This is the axle of an arm that children slap. It stays still while the arm swings 48° on it, about 36,000 times in six months, with no one to oil it.

Take the arm's middle plane as datum. The arm's bronze bush is 13 mm long, centred there, with a 6 mm reamed bore. Two fixed side plates, 2 mm thick, have their inner faces 16.5 mm to either side, each with a 4 mm reamed hole on the axis. The pin must also hold those plates at that distance. A loose plastic spacer, 9.6 mm long with a 6.2 mm bore, sits on the pin at each end of the bush, and the two leave the arm 0.4 mm of end play to either side. Outside the plates there is room for ordinary M3 hardware.

The worst blow puts 210 N on the bush, square to the axis. Side play at the hand, 266 mm up the arm, should stay under 2 mm to either side. We make one.

The pin does two jobs, bearing and distance piece, so it gets shoulders. The middle is 33 mm long and 5.94 mm in diameter. Spigots of 3.97 mm enter the reamed holes, and M3 ends take nuts that clamp the plates to the shoulders. The spigots are 1.6 mm long, shorter than the plate is thick, so the nut grips the plate and not the spigot's end.

With 0.06 mm of play over a 13 mm bush, the hand moves 0.06 / 13 x 266 = 1.2 mm to either side. The end play between the spacers adds 0.4 mm, which makes 1.6 mm, under the 2 mm allowed.

The blow bends the middle with about 1500 N mm, or 73 MPa on 20.6 mm³, so strength is easy. Wear decides the material: 42CrMo4, turned, quenched and tempered, then ground on journal and spigots, is much harder than the bronze. So the bush wears, not the pin. It is blackened. A 1 mm relief of 2.3 mm diameter lets each thread run out before its spigot.

CAD program (CadQuery, mm):

```python
"""Pivot pin."""

import cadquery as cq

BAR = 10
BOLT_D = 3
CROSS_L = 60
SHEET = 1.5
THICK_SHEET = 2
LEG_X = (CROSS_L + BAR) / 2
TOP_X = LEG_X - BAR - SHEET
PIN_D, PIN_PLAY, PIN_END_L, PIN_RELIEF_D, PIN_RELIEF_W = 6, 0.06, 6.5, 2.3, 1  # the nuts clamp the cheeks to its shoulders
SPIGOT_D, SPIGOT_PLAY, SPIGOT_L = 4, 0.03, 1.6  # the pin's ends, in reamed holes of the cheeks
LEAD_IN = 0.3
CLEVIS_W = 2 * TOP_X - BAR  # over both cheeks
PIN_L = CLEVIS_W - 2 * THICK_SHEET

shoulder, journal, spigot = PIN_L / 2, (PIN_D - PIN_PLAY) / 2, (SPIGOT_D - SPIGOT_PLAY) / 2
neck, end = shoulder + SPIGOT_L, shoulder + PIN_END_L
half = [(0, end), (BOLT_D / 2 - LEAD_IN, end), (BOLT_D / 2, end - LEAD_IN), (BOLT_D / 2, neck + PIN_RELIEF_W), (PIN_RELIEF_D / 2, neck + PIN_RELIEF_W),
        (PIN_RELIEF_D / 2, neck), (spigot - LEAD_IN, neck), (spigot, neck - LEAD_IN), (spigot, shoulder), (journal - LEAD_IN, shoulder), (journal, shoulder - LEAD_IN)]
pin = (
    cq.Workplane("XZ")
    .polyline([(r, -z) for r, z in half] + half[::-1])
    .close()
    .revolve(360, (0, 0), (0, 1))
)

result = pin
```
